A delivery robot needs 600 rockers a year that share load between a driven wheel and a caster. Datum is the wheel's axle, in the rocker's mid-plane. The motor's fixed shaft is 15 mm with flats 12 mm across, lying level; it passes up to 25.5 N m, and the wheel, 61 mm outboard, must drop out downward. A cap with two M6 screws, 32 mm apart fore and aft, closes on the lower flat. The pivot is 75 mm ahead and 82 mm up, on two flanged ball bearings 30 mm outside and 7 mm wide, with 32.5 x 1.5 mm flanges. The caster's M12 x 35 stem stands 158 mm ahead, its seat 26 mm up, with 22 mm of trail. The tyre takes up to 300 N, the caster 490 N. Rocking ends at 6 degrees each way, where 26 x 5 mm rubber pads meet a plate 117 mm above the axle. A shim 15.5 mm inboard and a brake 16 mm outboard bound the width.

All three interfaces lie in one plane, so the rocker is an outline milled from aluminium plate, with the bearing seat cut in the same set-up to keep it square.

Width comes from the wheel's overhang. 300 N at 61 mm is 18 N m of twist, and 28 mm of plate spreads the bearings' middles about 24 mm apart, so the twist alone puts some 760 N on each. A thinner rocker would raise that. The bore is 30 N7, a press fit.

The shaft's slot is open at the bottom and its floor meets the upper flat. The clamp's lower face stops 0.5 mm short of the other flat, so the cap always grips.

The caster's arm is 18 mm deep, which leaves thread for the stem's lock nut. With the caster turned forward, 490 N bends it to about 14 MPa. Two horns, reaching 62 mm each side of the pivot, carry the rubber pads, and an arch between the legs takes out metal that carries little.

The part in FreeCAD (millimetres):

```python
"""Wheel carrier."""

import math
import FreeCAD as App
import Part
from FreeCAD import Vector

wheel_d = 140
axle_z, axle_d, axle_flats = wheel_d / 2, 15, 12
carrier_w = 28
carrier_top = 176
carrier_end = 26
carrier_nose = 19
carrier_horn = 62
carrier_arch_ys = (-55, -105)  # the flat of the arch between a carrier's two legs
rocker_y = -75
rocker_z = 152
bearing_d = 30
bearing_seat = 29.98
cap_pitch = 32
front_caster_y = -158
front_caster_z = 96
stem_grip = 18
sides = (-1, 1)
UP = Vector(0, 0, 1)
DOWN = Vector(0, 0, -1)


def tan(degrees):
    return math.tan(math.radians(degrees))


def holes(points, d, depth, z=0, way=UP):
    """Flat-ended holes, from a face that looks toward way. Points in two coordinates lie at height z."""
    return [Part.makeCylinder(d / 2, depth, Vector(*(*p, z)[:3]), -way) for p in points]


def blind_holes(points, d, depth, z=0, way=UP):
    """Drilled holes that end in the drill's point."""
    tips = [Part.makeCone(d / 2, 0, d / 2 / tan(59), Vector(*(*p, z)[:3]) - way * depth, -way) for p in points]
    return holes(points, d, depth, z, way) + tips


def rounded_face(corners, radii):
    """A flat face with each corner rounded to its own radius."""
    arcs = []
    for i, (corner, r) in enumerate(zip(corners, radii)):
        back = (corners[i - 1] - corner).normalize()
        ahead = (corners[(i + 1) % len(corners)] - corner).normalize()
        half = back.getAngle(ahead) / 2
        reach = r / math.tan(half)
        middle = corner + (back + ahead).normalize() * (r / math.sin(half) - r)
        arcs.append((corner + back * reach, middle, corner + ahead * reach))
    edges = []
    for i, arc in enumerate(arcs):
        edges.append(Part.Arc(*arc).toShape())
        edges.append(Part.LineSegment(arc[2], arcs[(i + 1) % len(arcs)][0]).toShape())
    return Part.Face(Part.Wire(edges))


cap_face, cap_tap, cap_drill, stem_hole = 0.5 - axle_flats / 2, 17, 20, 12.5


def carrier_outline():
    """As seen from the side, in the robot's y and z: the axle's clamp, a horn on each side of the pivot for the stops, and the arm of the front caster."""
    clamp, tip, arch = axle_z + cap_face, front_caster_y - carrier_nose, rocker_z - bearing_d
    seat, top = front_caster_z, front_caster_z + stem_grip
    hollow = [(-carrier_end, seat), *[(y, arch) for y in carrier_arch_ys], (front_caster_y + 20, top)]
    points = [(carrier_end, clamp), (carrier_end, seat), (rocker_y + carrier_horn, carrier_top), (rocker_y - carrier_horn, carrier_top), hollow[3], (tip, top), (tip, seat),
              (front_caster_y + 36, seat), *hollow[2::-1], (-carrier_end, clamp)]
    return rounded_face([Vector(0, y, z) for y, z in points], [10 if p in hollow else 2 for p in points])


def make_wheel_carrier():
    """A rocker that shares its load between drive wheel and front caster, whatever the payload and the floor. Its origin lies on the axle.
    The hub shaft's flats, 12 across, lie between the slot's floor and the cap, so the wheel drops out downward."""
    outline, screws = carrier_outline(), [(0, s * cap_pitch / 2) for s in sides]
    carrier = outline.translated(Vector(-carrier_w / 2, 0, -axle_z)).extrude(Vector(carrier_w, 0, 0))
    slot_w = axle_d + 0.1
    carrier = carrier.cut(Part.makeBox(carrier_w, slot_w, axle_flats, Vector(-carrier_w / 2, -slot_w / 2, -axle_flats / 2)))
    carrier = carrier.cut(holes([(carrier_w / 2, rocker_y, rocker_z - axle_z)], bearing_seat, carrier_w, way=Vector(1, 0, 0)))
    rims = [e for e in carrier.Edges if isinstance(e.Curve, Part.Circle) and abs(e.Curve.Radius - bearing_seat / 2) < 0.01]
    carrier = carrier.makeChamfer(0.3, rims)
    carrier = carrier.cut(holes([(0, front_caster_y)], stem_hole, stem_grip, front_caster_z - axle_z, DOWN))
    for tool in holes(screws, 6, cap_tap, cap_face, DOWN) + blind_holes(screws, 5, cap_drill, cap_face, DOWN):
        carrier = carrier.cut(tool)
    return carrier.removeSplitter()


result = make_wheel_carrier()
Part.show(result)
```
